A toy car lifts its nose on two arms. One steel shaft across the car turns both, through a pinion at each end, and I'd like you to take the pinion.

Measure from the shaft's shoulder, outward. The shaft is 3 mm round, and its end is a hexagon 2.6 mm across flats and 6.6 mm long. A chassis rib stands at 6.9 mm, and the shaft's bearing ends 0.9 mm behind the shoulder. The arm's gear has 42 teeth of module 0.6, profile shift -0.35 and addendum factor 1.1, lies from 0.2 to 6.4 mm, and is 16.2 mm from the shaft's axis. The ratio is 3.5:1.

Both arms must stand parallel whichever way round the hexagons are fitted. In the worst case a child twists one arm against the other with 0.9 N m. It turns slowly, in grease. 200,000 a year.

The load decides the material. 0.9 N m at the arm gear's 12.6 mm pitch radius is 71 N on one tooth. Over the shared 6.2 mm that gives about 56 MPa. Unfilled acetal would have almost nothing in hand, so the pinion is moulded in nylon with 30% glass, whose teeth bear about 110 MPa.

The ratio asks for 12 teeth. As 12 divides by six, every position on the hexagon puts a tooth in the same place, and the arms stay parallel. A profile shift of 0.35 matches the arm gear and raises the root to a 3 mm radius, which leaves 1.5 mm of wall outside the hexagon's corners.

The pinion is 6.6 mm wide, as long as the hexagon. Its hole is only 0.02 mm under size, because glass-filled nylon stretches little. The hexagon carries the torque, and the chassis rib stops the pinion from walking off. A conical mouth leads it on to the shaft.

The part in CadQuery (millimetres):

```python
"""Cross pinion."""

import math
import cadquery as cq


def tan(degrees):
    return math.tan(math.radians(degrees))


def polar(r, degrees):
    return r * math.cos(math.radians(degrees)), r * math.sin(math.radians(degrees))


def pilot(mouth, floor, d):
    """The cored hole for a thread-forming screw or a pin, with a lead-in."""
    profile = [(0, mouth - 0.01), (d / 2 + 0.3, mouth - 0.01), (d / 2, mouth + 0.4), (d / 2, floor), (0, floor)]
    return cq.Workplane("XZ").polyline(profile).close().revolve(360, (0, 0), (0, 1))


COARSE = 0.6
PRESSURE_ANGLE, BACKLASH, TIP_LAND = 20, 0.12, 0.18
THRUST = 0.2
CROSS_T = 12
CROSS_SHIFT = 0.35
LONG_TEETH = 1.1
JOURNAL_X = 35.6
JOURNAL_W = 6.2
CROSS_AF = 2.6
CROSS_SHOULDER_X = JOURNAL_X - THRUST
CROSS_HALF = JOURNAL_X + JOURNAL_W + THRUST
CROSS_GRIP = 0.02  # glass-filled nylon bears little stretch; the hexagon drives its pinion, and a rib keeps it on


def toothed(module, teeth, shift=0, thinning=BACKLASH / 2, addendum=1):
    """An involute gear's outline, with a tooth on +x and rounded roots; tips that would come to a point are cut back."""
    pitch = module * teeth / 2
    base, tip, root = pitch * math.cos(math.radians(PRESSURE_ANGLE)), pitch + (addendum + shift) * module, pitch - (addendum + 0.25 - shift) * module
    thickness = module * (math.pi / 2 + 2 * shift * tan(PRESSURE_ANGLE)) - thinning

    def involute(r):
        return math.sqrt(max((r / base) ** 2 - 1, 0)) - math.acos(min(base / r, 1))

    def half(r):
        return thickness / 2 / pitch + involute(pitch) - involute(r)

    while 2 * tip * half(tip) < TIP_LAND:
        tip -= 0.01
    low = max(base, root + 0.25 * module)
    foot, middle, crest = [(r, math.degrees(half(r))) for r in (low, (low + tip) / 2, tip)]

    def at(corner, side, step):
        return polar(corner[0], 360 * step / teeth + side * corner[1])

    outline = cq.Workplane("XY").moveTo(*at(foot, -1, 0))
    for k in range(teeth):
        outline = (
            outline.threePointArc(at(middle, -1, k), at(crest, -1, k))
            .lineTo(*at(crest, 1, k))
            .threePointArc(at(middle, 1, k), at(foot, 1, k))
            .threePointArc(at((root, 180 / teeth), 1, k), at(foot, -1, k + 1))
        )
    return outline.close()


def hexagon(af, z0, z1):
    return cq.Workplane("XY", origin=(0, 0, z0)).polygon(6, 2 * af / math.sqrt(3)).extrude(z1 - z0)


width = CROSS_HALF - CROSS_SHOULDER_X
pinion = (
    toothed(COARSE, CROSS_T, shift=CROSS_SHIFT, addendum=LONG_TEETH)
    .extrude(width)
    .cut(hexagon(CROSS_AF - CROSS_GRIP, -1, width + 1))
    .cut(pilot(0, 0.41, CROSS_AF - 0.2))
)

result = pinion
```
